- Houses the electronics of a desktop robot arm and stands beside it on the desk.
- Arduino Uno, 68.6 x 53.3 mm. Datum: the corner of its socket end, x along the board. Holes of 3.2 mm at (14, 2.5), (15.3, 50.7), (66.1, 7.6) and (66.1, 35.5), for four pan-head 2.2 x 6.5 thread-forming screws.
- The USB-B socket stands out 6.2 mm at y = 38.1, 12 mm wide and 11 mm high. The barrel socket is at y = 7.6, 9 mm wide and 11 mm high. Both must be usable from outside.
- With driver board and heat sinks the stack rises 33.2 mm above the Uno's underside.
- The drivers give off about 6 W, without a fan, in rooms up to 25 °C; 50 to 65 °C inside is possible.
- A flat lid closes the top with four countersunk 2 x 10 screws; it is 3 mm thick, has five air slots of 45 x 3.2 mm, and all leads leave through it.
- 200 a year.

PETG, since PLA would sag at the temperatures expected inside. Printed open side up with 2 mm walls.

The outside is 62 x 80 mm. Across, that leaves 2.3 mm beside the board. Lengthwise, the USB socket comes flush with the outer face, so a plug goes fully home, and 3.2 mm stays free behind the board. Four posts hold the Uno's underside at 5.2 mm, clear of the floor. The stack then ends at 38.4 mm, and a height of 41 mm leaves 2.6 mm under the lid.

The USB opening is 17 x 12 mm; the one for the barrel socket is 13.3 x 17 mm. Supports hold up their top edges. The opposite wall has a round opening of 18 mm.

Square posts in the corners take the lid's screws, in 1.6 mm pilots drilled 8.5 mm deep for the 7 mm that enters.

The part in CadQuery (millimetres):

```python
"""Box, open side up. The origin is the middle of its underside, and the sockets face -y.
The Uno's datum corner lies at (26.65, -33.8, 5.2), with the board's x along +y and its y along -x."""

import cadquery as cq

PILOTS = {2: 1.6, 2.2: 1.8, 2.5: 2}   # drilled holes of thread-forming screws
BOX_W = 62
BOX_L = 80
BOX_H = 41
BOX_WALL = 2
LID_SCREW_IN, LID_PILOT_L = 2.5, 8.5
BOARD_W = 53.3
BOARD_Z = 5.2
USB_OUT, USB_Y, JACK_Y = 6.2, 38.1, 7.6
BOARD_HOLES = [(14, 2.5), (15.3, 50.7), (66.1, 7.6), (66.1, 35.5)]
SIDES = (-1, 1)               # signs of two opposite sides

LID_SCREWS = [(a * (BOX_W / 2 - LID_SCREW_IN), b * (BOX_L / 2 - LID_SCREW_IN)) for a in SIDES for b in SIDES]
ON_BOARD = cq.Plane(origin=(BOARD_W / 2, USB_OUT - BOX_L / 2, BOARD_Z), xDir=(0, 1, 0), normal=(0, 0, 1))


def drilled(places, z, d, depth):
    """Blind holes that end in the drill's point."""
    drill = (
        cq.Workplane("XZ")
        .polyline([(0, 0), (d / 2, 0), (d / 2, -depth), (0, -depth - 0.3 * d)])
        .close()
        .revolve(360, (0, 0, 0), (0, 1, 0))
        .val()
    )
    return cq.Workplane("XY", origin=(0, 0, z)).pushPoints(places).eachpoint(lambda at: drill.moved(at))


usb, jack = (BOARD_W / 2 - y for y in (USB_Y, JACK_Y))
sill = BOARD_Z + 0.8

lid_posts = cq.Workplane("XY").pushPoints(LID_SCREWS).rect(4, 4).extrude(BOX_H)
standoffs = cq.Workplane(ON_BOARD).pushPoints(BOARD_HOLES).circle(2.8).extrude(-(BOARD_Z - 1))
board_pilots = cq.Workplane(ON_BOARD).pushPoints(BOARD_HOLES).circle(PILOTS[2.2] / 2).extrude(-BOARD_Z)

front = cq.Workplane("XZ", origin=(0, BOX_WALL - BOX_L / 2, 0))
usb_window = front.moveTo(usb - 8.5, sill).rect(17, 12, centered=False).extrude(BOX_WALL)
jack_window = front.moveTo(jack - 8.3, sill).rect(13.3, 17, centered=False).extrude(BOX_WALL)

box = (
    cq.Workplane("XY")
    .box(BOX_W, BOX_L, BOX_H, centered=(True, True, False))
    .faces(">Z")
    .shell(-BOX_WALL)
    .union(lid_posts)
    .cut(drilled(LID_SCREWS, BOX_H, PILOTS[2], LID_PILOT_L))
    .union(standoffs)
    .cut(board_pilots)
    .cut(usb_window)
    .cut(jack_window)
    .faces(">Y")
    .workplane(origin=(0, BOX_L / 2, 28))
    .cskHole(18, 18 + 2 * 0.8, 90, depth=BOX_WALL)
)

result = box
```
